Under a drone's spray tank a strainer has to come out for rinsing, by hand. This part holds it in and seals it.

Measured down from the underside of the outlet spigot's flange:
- The spigot has an M30 x 1.5 outside thread over 11 mm, and ends there. Its flange is 36 mm across.
- A flat gasket, 2 mm thick, lies on the spigot's end and should be squeezed to 1.6 mm.
- The strainer's flange comes next, 28 mm across and 2.5 mm thick. From it a 17 mm boss runs on down for 4 mm to a hose fitting, which must stay free.
- Pressure: under 0.5 m of liquid, plus the jolts of landing.
- Wet gloves, pesticides, grit in the thread.
- One per aircraft, 8,400 a year.

The pressure is tiny, so grip and chemical resistance decide. Glass-filled polypropylene resists the spray and is stiff enough to hold a thread.

It is a ring nut 16.6 mm long. An inward lip, 2.5 mm thick with a hole of 17.6 mm, passes the boss and presses on the strainer's flange. With the gasket at 1.6 mm, the nut's top still stands 1 mm below the spigot's flange, so it always tightens on the gasket and never on the tank.

The wall over the thread is 2.5 mm. Twelve ribs stand out from it under a 40 mm rim, so wet gloves can turn it.

The body is moulded with a plain tapered bore, and the thread is cut on a lathe. An unscrewing core would save that step, but it is a costly tool for 8,400 pieces. The thread stops at 11 mm, and the narrower bore below centres the strainer's flange.

The model, in CadQuery:

```python
"""Outlet nut. A ring nut with ribs for the fingers; its lip presses the strainer's flange on the gasket.

z = 0 is the nut's top, 1 mm below the underside of the spigot's flange, and the nut hangs down from it.
OUTLET_Z, NUT_Z and STRAINER_Z are heights in the aircraft, and serve only to work out the nut's lengths.
"""

import math
import cadquery as cq

OUTLET_Z = 103
OUTLET_D = 30
UNION_FLANGE = (36, 3)
UNION_LENGTH = 14
STRAINER_FLANGE = (28, 2.5)
STRAINER_BOSS = (17, 4)
PITCH = {3: 0.5, 4: 0.7, 5: 0.8, 6: 1, 8: 1.25, 10: 1, 30: 1.5}


def tan(degrees):
    return math.tan(math.radians(degrees))


GASKET = 1.6
NUT_Z = OUTLET_Z - UNION_FLANGE[1] - 1
STRAINER_Z = OUTLET_Z - UNION_LENGTH - GASKET  # the flange's sealing face
NUT_LIP, NUT_THREAD, NUT_D = STRAINER_Z - STRAINER_FLANGE[1] - NUT_Z, 11, 40
NUT_MINOR, NUT_END = OUTLET_D / 2 - 0.5413 * PITCH[OUTLET_D], NUT_LIP - 2.5
cast = False

r, wall, lip = NUT_D / 2, OUTLET_D / 2 + 2.5, STRAINER_BOSS[0] / 2 + 0.3
bore = [(NUT_MINOR - 0.5, NUT_LIP), (NUT_MINOR - 0.2, 0)] if cast else [(NUT_MINOR, NUT_LIP), (NUT_MINOR, -NUT_THREAD), (OUTLET_D / 2, -NUT_THREAD), (OUTLET_D / 2, 0)]
nut = (
    cq.Workplane("XZ")
    .polyline([(r, 0), (r - 0.1, -2.5), (wall, -2.5), (wall - 0.25, NUT_END), (lip, NUT_END), (lip + 0.05, NUT_LIP), *bore])
    .close()
    .revolve(360, (0, 0, 0), (0, 1, 0))
)

# a rib narrows by 1 degree on every side towards the nut's end
x0, x1 = wall - 1, r - 0.4
narrowing = 2 * (-2.5 - NUT_END) * tan(1)
rib = (
    cq.Workplane("XY", origin=((x0 + x1) / 2, 0, -2.5))
    .rect(x1 - x0, 2)
    .workplane(offset=NUT_END + 2.5)
    .rect(x1 - x0 - narrowing, 2 - narrowing)
    .loft(ruled=True)
)
for i in range(12):
    nut = nut.union(rib.rotate((0, 0, 0), (0, 0, 1), i * 30))

result = nut
```
